So that a tank cap isn't lost in the field, its tether is anchored to the filler neck by this band, which must go on after the neck has been welded to the tank. The neck is 120 mm across, but the band has to pass a thread of 124.8 mm above its seat. Counted from the tank's face, the neck's flange ends at 3 mm and the screwed-down cap begins at 14.8 mm. The tether ends in a curl 6 mm wide, which turns on a crosswise M3 screw at 8 mm height, 68 mm from the neck's axis. The load is the hanging cap and a tug by hand, among pesticide and sun. Annual quantity: 3,000.

Passing the thread means opening the ring by 3.14 x (124.8 - 119.8) = 16 mm, so the band is split and moulded in polypropylene, which springs back. A wall of 1.6 mm keeps it supple. Plain polypropylene turns brittle in the sun, so the grade must be black and UV-stabilised.

The bore is 119.8 mm, 0.2 mm under the neck, and the M3 screw draws the ends together to clamp it. The height is 9.6 mm, centred at 8 mm. That leaves 0.2 mm above the flange and 2 mm under the cap.

At the split two ears, 3 mm thick and 10 mm apart, reach out past the screw. The tether's 6 mm curl turns between them, so one screw both clamps the band and holds the tether. Each side of the band also has a slot of 34 x 4 mm.

CAD program (CadQuery, mm):

```python
"""Neck band. A slotted band with two ears, about the filler's axis; its screw also holds the tether.

z = 0 is the band's mid-height, 8 mm above the tank's face.
"""

from math import radians, tan
import cadquery as cq

DRAFT = 0.6
M3_CLEAR = 3.4
FILLER_NECK_D = 120
BAND_H = 9.6
BAND_T = 1.6
BAND_GAP = 10
BAND_EAR = 3
BAND_GRIP = 0.2
BAND_SCREW_Y = FILLER_NECK_D / 2 + 8


def spun(profile):
    """A solid of revolution about z from (r, z) points."""
    return cq.Workplane("YZ").polyline(profile).close().revolve(360, (0, 0), (0, 1))


r, half, ears = (FILLER_NECK_D - BAND_GRIP) / 2, BAND_H / 2, BAND_GAP / 2 + BAND_EAR
lean = half * tan(radians(1.5))
spread = BAND_GAP / 2 + half * tan(radians(DRAFT))
y0, y1 = r - 1, BAND_SCREW_Y + half

lug = (
    cq.Workplane("XY")
    .center(0, (y0 + y1) / 2)
    .rect(2 * ears, y1 - y0)
    .extrude(half, taper=DRAFT)
    .mirror("XY", union=True)
    .faces("<Z or >Z")
    .edges(">Y")
    .fillet(4)
)
disc = spun([(0, -half), (r + BAND_T - lean, -half), (r + BAND_T, 0), (r + BAND_T - lean, half), (0, half)])
bore = spun([(0, -half), (r + lean, -half), (r, 0), (r + lean, half), (0, half)])
gap = (
    cq.Workplane("XZ")
    .polyline([
        (-spread, -half), (spread, -half), (BAND_GAP / 2, 0),
        (spread, half), (-spread, half), (-BAND_GAP / 2, 0),
    ])
    .close()
    .extrude(-2 * r)
)
band_openings = (
    cq.Workplane("YZ")
    .slot2D(34, 4)
    .moveTo(BAND_SCREW_Y, 0)
    .circle(M3_CLEAR / 2)
    .extrude(2 * r, both=True)
)

result = lug.union(disc).cut(bore).cut(gap).cut(band_openings)
```
